A water-cooled aluminium lid must be screened from a 305 mm square plate at 450 °C below it. The screen hangs 8 mm under the lid on four spacers at (±120, ±120) from the lid's middle. Each spacer has a 6.5 mm neck, 1.2 mm high, between 12 mm shoulders. The operator looks through the lid along a 50 mm wide line of sight at (0, 60). The lid swings up about an axis 245 mm behind its middle and 20 mm above its underside, out of a room 350 mm square with 20 mm corners. In vacuum or process gas the screen reaches about 320 °C. Thirty a year.

The screen has to reflect heat, stay clean and grow freely. A flat sheet of 304 stainless, 1 mm thick, is cut by laser and electropolished, so that it reflects well and sheds nothing.

At 326 mm square it reaches past the plate on every side and leaves 12 mm to the room's walls. As the lid swings, the front edge moves forward by only about 1 mm.

Between cold and 320 °C, a point at a spacer moves outward by 0.9 mm. The four holes are therefore slots of 9.5 x 6.9 mm that point to the middle, with 1.5 mm of travel each way. The sheet is 0.2 mm thinner than the necks are high, so it slides instead of buckling. A 50 mm hole keeps the view open.

The model, in build123d:

```python
"""Lid shield."""

import math
from build123d import *

Z = Vector(0, 0, 1)
CUT = Mode.SUBTRACT
SHIELD_T = 1
VIEW_Y = 60
VIEW_BORE = 50
LID_SHIELD_W = 326
LID_SHIELD_SCREWS = (240, 240)
HANGER_SLOT = (9.5, 6.9)


def seat(point, way, across=None):
    """A place whose z axis points along way."""
    return Plane(origin=point, x_dir=across, z_dir=way).location


def rods(starts, way, d, length, mode=Mode.ADD):
    with Locations(*[seat(start, way) for start in starts]):
        Cylinder(d / 2, length, align=(Align.CENTER, Align.CENTER, Align.MIN), mode=mode)


def holes(starts, way, d, depth):
    rods(starts, way, d, depth, CUT)


def pad(long, wide, radius, z0, z1, at=(0, 0), mode=Mode.ADD):
    with BuildSketch(Plane.XY.offset(z0)) as outline:
        with Locations(at):
            RectangleRounded(long, wide, radius)
    extrude(outline.sketch, amount=z1 - z0, dir=Z, mode=mode)


with BuildPart() as shield:
    pad(LID_SHIELD_W, LID_SHIELD_W, 12, -SHIELD_T, 0)
    holes([(0, VIEW_Y, 0)], -Z, VIEW_BORE, SHIELD_T)
    with BuildSketch():
        with PolarLocations(math.hypot(*LID_SHIELD_SCREWS) / 2, 4, 45):
            SlotOverall(*HANGER_SLOT)
    extrude(amount=-SHIELD_T, mode=CUT)

result = shield.part
```
